A robot's elbow turns between two prongs. A reducer in the right prong sets the axis; this part supports the elbow from the left, and the cables pass through it. Depths are counted inward from a seat on the prong's outside.

- The seat lies in a 69 mm recess, with six M4 threads on a 61 mm circle. Its hole is 53.4 mm wide and 8 mm deep.
- A ball bearing, 50 mm bore and 7 mm wide, sits in the elbow from 10 to 17 mm deep. It must not be squeezed along the axis.
- The hole may lie 0.2 mm off the reducer's axis.
- A plastic cable liner snaps in: 39.9 mm body, a 40.7 mm rim 3 mm long at its inner end, and a collar 22 mm from that end.
- Up to 1,000 N across the axis in a hard stop.
- 300 a year.

The reducer already fixes the axis, so a second tight fit would fight it. The pilot is therefore 52.97 mm in the 53.4 mm hole. The stub finds its place through the bearing, and only then are its six M4 screws tightened. At about 4 kN each and a friction of 0.15 they hold 3.6 kN, well over the 1,000 N.

C45 steel, turned: pilot, journal and bore come from one chucking, so they share an axis. The 49.97 mm journal slips into the bearing. Its shoulder stops 0.5 mm short of the inner ring, which leaves the bearing free endways.

The bore is 40 mm for the liner and opens to 42 mm over the last 3.2 mm, where the liner's rim springs out. From flange face to tip the stub is 22 mm long, so the collar rests on the 68 mm flange, which is 5 mm thick.

CAD program (build123d, mm):

```python
"""J3 stub. The seat is z = 0, and depths inward run to -z."""

import math
from typing import NamedTuple
from build123d import *

CENTRE = (0, 0)
LEAD = 0.5  # lead-in of seats
FIT = 0.03
FLOAT = 0.5  # end play of the support bearings: the reducers alone locate the links
PITCH = {2.5: 0.45, 3: 0.5, 4: 0.7, 5: 0.8, 6: 1, 8: 1.25, 10: 1}
TAP_DRILL = {2.5: 2.05, 3: 2.5, 4: 3.3, 5: 4.2, 6: 5, 10: 9}
CLEAR = {2.5: 2.9, 3: 3.4, 4: 4.5, 5: 5.5, 6: 6.6, 8: 9}
DRILL_POINT = 0.3  # of the diameter


def circle_of(count, diameter, first=0, centre=CENTRE):
    """Points evenly spaced on a bolt circle."""
    angles = [math.radians(first + 360 * k / count) for k in range(count)]
    return [(centre[0] + diameter / 2 * math.cos(a), centre[1] + diameter / 2 * math.sin(a)) for a in angles]


def bolt_circle(count, diameter, centre=CENTRE):
    """The same, turned by half a pitch."""
    return circle_of(count, diameter, 180 / count, centre)


def step(point, angle, distance):
    return point[0] + distance * math.cos(math.radians(angle)), point[1] + distance * math.sin(math.radians(angle))


J2_STUB_SEAT = -59
DRUM_X = 38
J3_STUB_SEAT = -62
ELBOW_X = 52
SUPPORT_BEARING = (50, 65, 7)  # 6810
STUB_D, STUB_PCD, STUB_PILOT, STUB_SPAN = {2: 84, 3: 68}, {2: 75, 3: 61}, {2: 66, 3: 53}, {2: -J2_STUB_SEAT - DRUM_X, 3: -J3_STUB_SEAT - ELBOW_X}
STUB_FLANGE, STUB_BORE, STUB_SCREWS = 5, 40, 6
BUSH_LENGTH = 22
BUSH_COLLAR = (46, 2)
BUSH_BARB = (40.7, 3)
WAYS = {"+X": Vector(1, 0, 0), "-X": Vector(-1, 0, 0), "+Y": Vector(0, 1, 0), "-Y": Vector(0, -1, 0), "+Z": Vector(0, 0, 1), "-Z": Vector(0, 0, -1)}


def spot(side, level, point):
    """A point on a face square to an axis. Its two numbers are y, z on an X face, x, z on a Y face and x, y on a Z face."""
    numbers = list(point)
    numbers.insert("XYZ".index(side[1]), level)
    return Vector(*numbers)


def sheet(side, level):
    """The sketch plane on which those two numbers count."""
    return {"X": Plane.YZ.offset(level), "Y": Plane.XZ.offset(-level), "Z": Plane.XY.offset(level)}[side[1]]


def facing(side, level, point=CENTRE, turn=0):
    """A place on such a face, its z looking out; turn is counted in the face's two numbers."""
    return Plane(spot(side, level, point), x_dir=spot(side, 0, step(CENTRE, turn, 1)), z_dir=WAYS[side]).location


def revolved(points):
    """Solid about z from a half section (r, z)."""
    with BuildPart() as body:
        with BuildSketch(Plane.XZ):
            with BuildLine():
                Polyline(*points, close=True)
            make_face()
        revolve(axis=Axis.Z)
    return body.part


def disc(centre, radius):
    with BuildSketch() as outline:
        with Locations(centre):
            Circle(radius)
    return outline.sketch


def prism(outline, axis, start, end, taper=0):
    """An outline drawn at start and extruded along an axis to end, narrowing by its taper."""
    side = ("+" if end > start else "-") + axis
    with BuildPart() as body:
        extrude(sheet(side, start) * outline, amount=abs(end - start), dir=WAYS[side])
        if taper:
            walls = body.faces().sort_by(Axis((0, 0, 0), WAYS[side]))[1:-1]
            draft(walls, Plane(spot(side, start, CENTRE), z_dir=WAYS[side]), taper)
    return body.part


def post(axis, centre, radius, start, end):
    return prism(disc(centre, radius), axis, start, end)


class Holes(NamedTuple):
    """Holes from the face at level: "drill", "flat" (flat-bottomed), "ream", "seat" (reamed, with a flat floor that stops a pin) or "tap" (d is then the thread)."""
    side: str
    level: float
    points: list
    d: float
    depth: float
    kind: str = "drill"
    above: float = LEAD

    @property
    def drill(self):
        """Diameter and full depth of the drilled hole."""
        if self.kind == "tap":
            return TAP_DRILL[self.d], self.depth + 2 * PITCH[self.d]
        pilot = self.d - (0.25 if self.d > 13 else 0.2)
        return {"ream": (pilot, self.depth + 1), "seat": (pilot, self.depth)}.get(self.kind, (self.d, self.depth))

    @property
    def flat(self):
        return self.kind in ("flat", "seat")

    @property
    def sized(self):
        """Depth to which the reamer or the tap goes."""
        return self.depth - LEAD * (self.kind == "seat")

    def tools(self):
        d, depth = self.drill
        tip = depth + (not self.flat) * DRILL_POINT * d
        sized = [(d / 2, -self.sized), (self.d / 2, -self.sized)] if d < self.d else []
        hole = revolved([(0, -tip), (d / 2, -depth), *sized, (self.d / 2, self.above), (0, self.above)])
        return [facing(self.side, self.level, point) * hole for point in self.points]


def machine(features):
    """Cuts the features, in their order, from the part that is being built."""
    for feature in features:
        add(feature.tools(), mode=Mode.SUBTRACT)


def stepped(outside, inside=(), edge=LEAD):
    """Half section of a turned piece from its steps (diameter, from z, to z), every outer corner chamfered."""
    points = [(d / 2, z) for d, *ends in outside for z in ends]
    points += [(d / 2, z) for d, *ends in reversed(inside) for z in reversed(ends)] or [(0, outside[-1][2]), (0, outside[0][1])]
    section = []
    for before, here, after in zip(points[-1:] + points, points, points[1:] + points[:1]):
        a, b = Vector(before) - Vector(here), Vector(after) - Vector(here)
        size = min(edge, 0.4 * a.length, 0.4 * b.length)
        convex = a.cross(b).Z < 0 and here[0] > 0 and edge > 0
        section += [tuple(Vector(here) + way.normalized() * size)[:2] for way in (a, b)] if convex else [here]
    return section


def ring(bore, outside, z0, z1, edge=0.3):
    return revolved(stepped([(outside, z0, z1)], [(bore, z0, z1)], edge))


class Turned(NamedTuple):
    """A lathe piece: its steps (diameter, from z, to z) outside and inside, and its grooves, given alike."""
    outside: list
    inside: list = []
    grooves: list = []
    edge: float = LEAD

    def solid(self):
        with BuildPart() as piece:
            add(revolved(stepped(self.outside, self.inside, self.edge)))
            for d, z0, z1 in self.grooves:
                within = d < next(outer for outer, low, high in self.outside if low <= z0 < high) - 4
                add(post("Z", CENTRE, d / 2, z0, z1) if within else ring(d, d + 10, z0, z1, 0), mode=Mode.SUBTRACT)
        return piece.part


def turned_piece(blank, features=()):
    with BuildPart() as piece:
        add(blank.solid())
        machine(features)
    return piece.part


STUB_END = {n: -span - SUPPORT_BEARING[2] for n, span in STUB_SPAN.items()}


def stub(n):
    """The blank of a stub, and its holes. 3 is this part; 2 is a longer one for another joint, counterbored so that the same cable liner (the bush) fits."""
    end, shoulder, collar = STUB_END[n], FLOAT - STUB_SPAN[n], STUB_END[n] + BUSH_LENGTH
    barb, pilot = end + BUSH_BARB[1] + 0.2, STUB_PILOT[n] - FIT
    middle = [(SUPPORT_BEARING[0] + 4, shoulder, shoulder + 3.5), (pilot, shoulder + 3.5, 0)] if n == 2 else [(pilot, shoulder, 0)]
    blank = Turned([(SUPPORT_BEARING[0] - FIT, end, shoulder), *middle, (STUB_D[n], 0, STUB_FLANGE)],
                   [(STUB_BORE + 2, end, barb), (STUB_BORE, barb, collar)] + [(BUSH_COLLAR[0] + 1, collar, STUB_FLANGE)] * (n == 2))
    return blank, [Holes("+Z", STUB_FLANGE, bolt_circle(STUB_SCREWS, STUB_PCD[n]), CLEAR[4], STUB_FLANGE + 0.5)]


result = turned_piece(*stub(3))
```
